Four rubber buffers stop the spring-driven levers of a load break switch, and a rocker swings beside them. All five sit on the same kind of pin, standing out behind a steel plate. Design that pin.

Measured from the plate's rear face:
- plate 4.76 mm thick, hole 12.2 mm, free access in front
- buffer: 16 mm bore, 12.7 mm thick
- rocker: 16 mm bore, 9.53 mm thick, on a 3 mm washer; it must turn freely
- a link moves in the layer that starts at 20.4 mm

Buffer and rocker must not come off. The lever strikes the buffer 8.3 mm behind the plate. We estimate 6 J, still to be tested, over 3 mm of squeeze: 2 x 6 / 0.003 = 4 kN. The rocker loads its pin less.

1,000 operations indoors, -25 to 40 °C. With five in each switch, that makes 7,500 a year.

A blow of 4 kN at 8.3 mm tries to tip the pin with 33 N m, so the pin pulls a shoulder hard against the plate with an M12 nut in front. The nut sits on a 2.5 mm lock washer, which covers the end of the neck, and gets threadlocker so that the blows don't shake it loose. The pin is turned from 42CrMo4 bar and zinc plated.

The shank is 15.94 mm, a running fit in the 16 mm bores, and bends at about 83 MPa. It is 13.2 mm long, which leaves the buffer 0.5 mm of end play and the rocker with its washer 0.7 mm.

To stop the shoulder tipping about its edge, the nut must pull at least 33 N m / 7.8 mm = 4.2 kN, or 64 MPa in the 9.2 mm neck. I want it much tighter, because the blow is only estimated, and the alloy steel allows that. A 3 mm land beside the shoulder centres the pin in the plate.

The hexagon head, 19 mm across flats, keeps the parts on and takes a spanner. At 6 mm thick it ends 1.2 mm before the link's layer.

The part in FreeCAD (millimetres):

```python
"""Stop pin. z runs from the threaded end to the head; the plate's rear face lies at z = 21.15."""

import math

import FreeCAD as App
import Part
from FreeCAD import Vector

PLATE = 3.42
LEVER_T = 9.53
PLAY = 0.06
NOSE_Y = 348
STUD_L = 30
PILLAR_L = 87
BLACK_Y = -NOSE_Y
REAR_Y = BLACK_Y - PLATE - STUD_L
FRONT_Y = REAR_Y - PLATE - PILLAR_L
PIN_AF = 19.05
BUSH_T = 1.5
STOP_D = 16
LINK_GAP = 0.5
STAND_OFF = 2 * BUSH_T + LINK_GAP
TRIGGER_Y = FRONT_Y + STAND_OFF + LEVER_T
RELIEF = {8: (6, 2.5), 12: (9.2, 4.15), 16: (13.6, 3.15)}


def length_of(steps):
    return sum(step[1] for step in steps)


M12_TAIL = [(12, 14, 1.2), RELIEF[12], (12, 3)]
STOP_PIN = [*M12_TAIL, (STOP_D - PLAY, TRIGGER_Y - FRONT_Y + 0.2, 0.2), (22.2, 6, 1.6)]


def grooves_of(steps):
    return [k for k in range(1, len(steps) - 1) if steps[k][0] < min(steps[k - 1][0], steps[k + 1][0])]


def contour(steps):
    """Corners (radius, z) of a turned piece; ends and shoulders are chamfered, flanks of grooves are not."""
    points, z, grooves = [], 0, grooves_of(steps)
    for k, (d, length, *given) in enumerate(steps):
        edge = given[0] if given else 0.5
        low, high = (edge * (j not in grooves and (not 0 <= j < len(steps) or steps[j][0] < d)) for j in (k - 1, k + 1))
        points += dict.fromkeys([(d / 2 - low, z), (d / 2, z + low), (d / 2, z + length - high), (d / 2 - high, z + length)])
        z += length
    return points


def turned(steps, across_flats):
    corners = [(0, 0), *contour(steps), (0, length_of(steps)), (0, 0)]
    profile = Part.Face(Part.makePolygon([Vector(r, 0, z) for r, z in corners]))
    body = profile.revolve(Vector(0, 0, 0), Vector(0, 0, 1), 360)
    return body.common(hexagon(across_flats).extrude(Vector(0, 0, length_of(steps))))


def hexagon(across_flats):
    radius = across_flats / 2 / math.cos(math.radians(30))
    corners = [Vector(radius * math.cos(math.radians(a)), radius * math.sin(math.radians(a)), 0) for a in range(0, 360, 60)]
    return Part.Face(Part.makePolygon(corners + corners[:1]))


steps = STOP_PIN
across_flats = PIN_AF

result = turned(steps, across_flats)
Part.show(result)
```
